The closing spring of a breaker hangs on a crank pin, and its hook mustn't wear on the pin as the crank goes round. You're to design the piece between them.

Take the pin's axis and the middle of the hook's wire as datum. A needle bearing, 10 mm bore, 14 mm outside and 12 mm long, runs on the pin and is pressed into your part. Along the pin there is 12.8 mm between shoulder and clip. The hook is 6 mm wire with an inside diameter of 24 mm, and the slack hook has to slip over the part from the side. The spring pulls with 1,370 N as normally set, and with up to 1,500 N when its adjusting bolt is drawn up fully. The pin makes one full turn in each of 10,000 operations. It's dry inside the box, and grease is rarely renewed. One per breaker, 600 a year.

A grooved sheave lies still in the hook while the pin turns in the needles, so the wire doesn't rub.

The rim is 23.5 mm, just small enough to pass through the 24 mm hook. The groove is 6.4 mm wide for the 6 mm wire, and its floor is 18 mm across, so the flanges stand 2.75 mm high and keep the hook from walking off. The width of 12.4 mm leaves 0.2 mm of play at each side and covers the whole bearing.

Between the groove's floor and the 14 mm bore only 2 mm of wall remain. The wire presses on it always at the same place, and the thin cup of the needle bearing takes its shape from it. It is therefore turned from 16MnCr5 and case-hardened only 0.4 mm deep, which keeps a tough core. The bore is ground after hardening, to be round for the bearing.

CAD program (OpenSCAD, mm):

```openscad
// Spring sheave.

$fn = 96;

ROLLER_NEEDLES = [10, 14, 12];
CLOSING_NECKS = [18, -6.9];  // diameter of the groove's floor; the second value is for the spring's other end and isn't used here
CLOSING_WIRE = 6;
SHEAVE = [23.5, 12.4];  // diameter, which passes through the hook, and width

d = SHEAVE[0];
width = SHEAVE[1];
w = CLOSING_WIRE + 0.4;
bore = ROLLER_NEEDLES[1];
edge = 0.5;  // chamfers both ends
lead = 0.5;  // chamfers the mouths of the bore

rotate_extrude()
    polygon([
        [bore / 2, -width / 2 + lead],
        [bore / 2 + lead, -width / 2],
        [d / 2 - edge, -width / 2],
        [d / 2, -width / 2 + edge],
        [d / 2, -w / 2],
        [CLOSING_NECKS[0] / 2, -w / 2],
        [CLOSING_NECKS[0] / 2, w / 2],
        [d / 2, w / 2],
        [d / 2, width / 2 - edge],
        [d / 2 - edge, width / 2],
        [bore / 2 + lead, width / 2],
        [bore / 2, width / 2 - lead]
    ]);
```
